The short finger segments of a robotic hand are open channels on the palm side, and a soft pad has to lie across that opening. This part supports the pad. Each hand has two, so 1,000 are needed a year.

Heights are from the knuckle axis, along the finger.

- Rebate in the segment: 12.5 mm wide, 1 mm deep, from 7.6 mm up to the segment's end at 24.2 mm; lower corners of 2.1 mm radius.
- The channel under it is 10.5 mm wide and starts at 8.4 mm.
- A link 1.6 mm thick swings through on the centreline as the finger bends. It needs a clear path from 17 mm upward.
- The pad has two studs, 2.5 mm across and 1 mm long, at ±3 mm and 12.5 mm up.
- Load: the knuckle's peak of 1.8 N m, pressed on an object at mid-pad, 14.3 mm up (the pad runs from 5 to 23.5 mm): 126 N.

A 1 mm deep rebate asks for a 1 mm sheet, and the question is whether that bears 126 N over a 10.5 mm gap. The moment is 126 x 10.5 / 8 = 165 N mm. If only the 9.3 mm below the link's slot works, the stress is 165 / 1.55 = 106 MPa, about 55% of the yield of 5052-H32.

The part is a flat outline with two holes, so it is cut by laser and needs no tool. It is 12.3 mm wide and 15.8 mm long: 0.1 mm of play at each side of the rebate, and a 0.9 mm strip to bond on each edge of the channel.

The slot is 3 mm wide and open at the upper end, with 0.7 mm beside the link. The lower corners have a 2.2 mm radius, just over that of the rebate. The pad's studs fill the two 2.5 mm holes and keep it from sliding.

CAD program (OpenSCAD, mm):

```openscad
// Short pad backing. A plate that bridges the channel under the pad.

$fn = 96;

PROXIMAL = 35;
FRONT_Y = -4;
PAD_GAP = 11.5;
PAD_SLOT_W = 3;
PAD_SLOT = 6.5;
BACKING_T = 1;
BACKING_W = 12.3;
BACKING_Z = 7.7;
STUD_D = 2.5;
STUDS = [[-3, 12.5], [3, 12.5]];
eps = 0.01;

// The plane at y as seen from the palm side: draw x and z on it; it extrudes toward -y.
module front(y) {
    translate([0, y, 0]) rotate([90, 0, 0]) children();
}

// Of a proximal pad or its backing, with the slot into which the link dives.
module pad_outline(width, bottom, corner) {
    top = PROXIMAL - PAD_GAP;
    // rounds the top corners and the mouth of the slot
    offset(r = 0.8) offset(delta = -0.8)
        difference() {
            hull() {
                for (x = [-1, 1])
                    translate([x * (width / 2 - corner), bottom + corner]) circle(r = corner);
                translate([-width / 2, top - 1]) square([width, 1]);
            }
            translate([0, top])
                offset(r = 1) offset(delta = -1)
                    square([PAD_SLOT_W, 2 * PAD_SLOT], center = true);
        }
}

front(FRONT_Y + BACKING_T)
    linear_extrude(height = BACKING_T)
        difference() {
            pad_outline(BACKING_W, BACKING_Z, 2.2);
            for (p = STUDS)
                translate(p) circle(d = STUD_D);
        }
```
